On a sprung drive wheel, this part guides the lower end of a vertical 30 mm chromed rod that slides 40 mm, and ties it to a flat back plate whose face is 34 mm behind the rod's axis. It holds a bought bush (34 mm outside, 20 mm long) and below it a rod wiper (38 mm, 7 mm high), takes up to 4.6 kN sideways from the rod, and stops a 48 mm buffer that lands on its top with 2.2 kN; four M10 screws come through 11 mm holes in the plate, 21 mm either side of the rod and 26 mm apart in height. A gear of 142 mm radius turns alongside, about an axis 148 mm in front of the rod and 120 mm to one side; the place is dusty, and 600 are needed a year.

The block has to hold a bush square to a plate and carry 4.6 kN, so a solid prism of S355, milled, does the job: 64 mm wide, 56 mm deep and 50 mm high.

All the bores share the rod's axis. The wiper's 38 mm seat is at the bottom, 7 mm deep, where dust arrives. The 34 mm bush bore follows it, and above that a 31 mm hole lets the rod pass without touching. In front of the bush 5 mm of steel remains, and 15 mm at each side.

The M10 threads are 19 mm deep from the back face. They stand 21 mm off the axis, so their drill holes pass beside the bush bore. The plate's clearance holes let the block settle on its rod before the screws are tightened.

The front corners are rounded to 8 mm, which leaves about 15 mm to the turning gear. The flat top is the buffer's landing.

The part in FreeCAD (millimetres):

```python
"""Guide block."""

import FreeCAD as App
import Part
from FreeCAD import Vector

LEAD = 0.5  # lead-in chamfer
PITCH = {3: 0.5, 4: 0.7, 5: 0.8, 6: 1, 8: 1.25, 10: 1.5, 12: 1.75}
PLATE_X = 182
ROD_X = 148
BEAM_FRONT, BEAM_BACK = -22, PLATE_X - ROD_X  # from the rods
BEAM_EDGE = 1
BLOCK_W = 64
BLOCK_H = 50
BLOCK_R = 8
BLOCK_SCREWS = [Vector(BEAM_BACK, y, BLOCK_H / 2 + z) for y in (-21, 21) for z in (-13, 13)]  # M10
FRAME_TAP = 19
ROD_D = 30
LOWER_BUSH = (ROD_D, 34, 20)
WIPER_D = 38
WIPER_H = 7
ROD_ROOM = 1  # on the diameter, where a rod passes without bearing
X = Vector(1, 0, 0)
Z = Vector(0, 0, 1)


def drill(shape, spots, d, depth, way, lead=0.0):
    for spot in spots:
        shape = shape.cut(Part.makeCylinder(d / 2, depth, spot, way))
        if lead:
            shape = shape.cut(Part.makeCone(d / 2 + lead, d / 2, lead, spot, way))
    return shape


def tap(shape, spots, d, depth, way):
    """Blind threads, drilled three pitches deeper."""
    shape = drill(shape, spots, d, depth, way)
    return drill(shape, spots, d - PITCH[d], depth + 3 * PITCH[d], way)


block = Part.makeBox(BEAM_BACK - BEAM_FRONT, BLOCK_W, BLOCK_H, Vector(BEAM_FRONT, -BLOCK_W / 2, 0))
front_corners = [
    e for e in block.Edges
    if abs(e.CenterOfMass.x - BEAM_FRONT) < 0.01 and abs(e.CenterOfMass.z - BLOCK_H / 2) < 0.01
    and abs(e.Length - BLOCK_H) < 0.01
]
block = block.makeFillet(BLOCK_R, front_corners)
rims = [e for e in block.Edges if abs(e.CenterOfMass.z - BLOCK_H / 2) > BLOCK_H / 2 - 0.01]
block = block.makeChamfer(BEAM_EDGE, rims)
block = drill(block, [Vector(0, 0, 0)], ROD_D + ROD_ROOM, BLOCK_H, Z)
block = drill(block, [Vector(0, 0, 0)], WIPER_D, WIPER_H, Z)
block = drill(block, [Vector(0, 0, WIPER_H)], LOWER_BUSH[1], LOWER_BUSH[2], Z, LEAD)
block = tap(block, BLOCK_SCREWS, 10, FRAME_TAP, -X)

result = block.removeSplitter()
Part.show(result)
```
